A gearmotor turns the plastic feed rotor of a ball launcher, and this insert carries the torque from its steel shaft into the plastic. From the motor's face the shaft is 18 mm long and 6 mm across; from 4 mm onward it has a flat, 5.5 mm over. The rotor's boss is 18.6 mm across and starts at 5.4 mm; its socket will be moulded to suit the insert. A screw in the shaft's end clamps the rotor's 2 mm roof onto that end, so the insert must not stand above it. A jam gives 3 N m, either way round. Keep the pressure on the PC-ABS below 20 MPa. Damp air; 10,000 a year.

Plastic directly on the shaft would fail. The flat is only 3.3 mm wide, and at 3 N m its loaded half would press at over 200 MPa. The torque needs a larger shape in the plastic and steel on the flat.

I use a hexagon 12 mm across flats. It sits 12.4 mm deep in the boss. Over its six faces, with pressure rising toward the rounded corners, 3 N m gives about 15 MPa, below the limit of 20 MPa. It leaves more than 2 mm of plastic outside its corners, which are rounded by 1 mm so that they do not start cracks in the socket.

The hub is 13.8 mm long. Starting where the flat starts, it ends 0.2 mm below the shaft's end, so the screw clamps the rotor on the shaft and not on the hub.

The section is the same all along, so pressing and sintering makes hexagon and flatted bore in one go. The bore has 0.05 mm of play. Bare sintered steel is porous and rusts in damp air, so I have the hub steam-treated after sintering: a layer of oxide covers the steel and closes its pores. The layer adds only a few thousandths of a millimetre, which the play takes up. The hub is left dry, as oil can crack PC-ABS.

The part in CadQuery (millimetres):

```python
"""Rotor hub, of sintered steel, steam-treated and left dry. z = 0 is its lower end, 4 mm from the motor's face; z runs toward the shaft's end."""

import math
import cadquery as cq

ROTOR_HUB = (12, 13.8, 1)


def flatted(d, over_flat):
    """The section of a shaft with a flat toward +x."""
    x = over_flat - d / 2
    y = ((d / 2) ** 2 - x**2) ** 0.5
    return cq.Workplane("XY").moveTo(x, y).threePointArc((-d / 2, 0), (x, -y)).close()


flats, height, r = ROTOR_HUB

part = (
    cq.Workplane("XY")
    .polygon(6, flats / math.cos(math.radians(30)))
    .extrude(height)
    .edges("|Z")
    .fillet(r)
)
part = part.cut(flatted(6.05, 5.55).extrude(height))  # 6 mm shaft with a flat

result = part
```
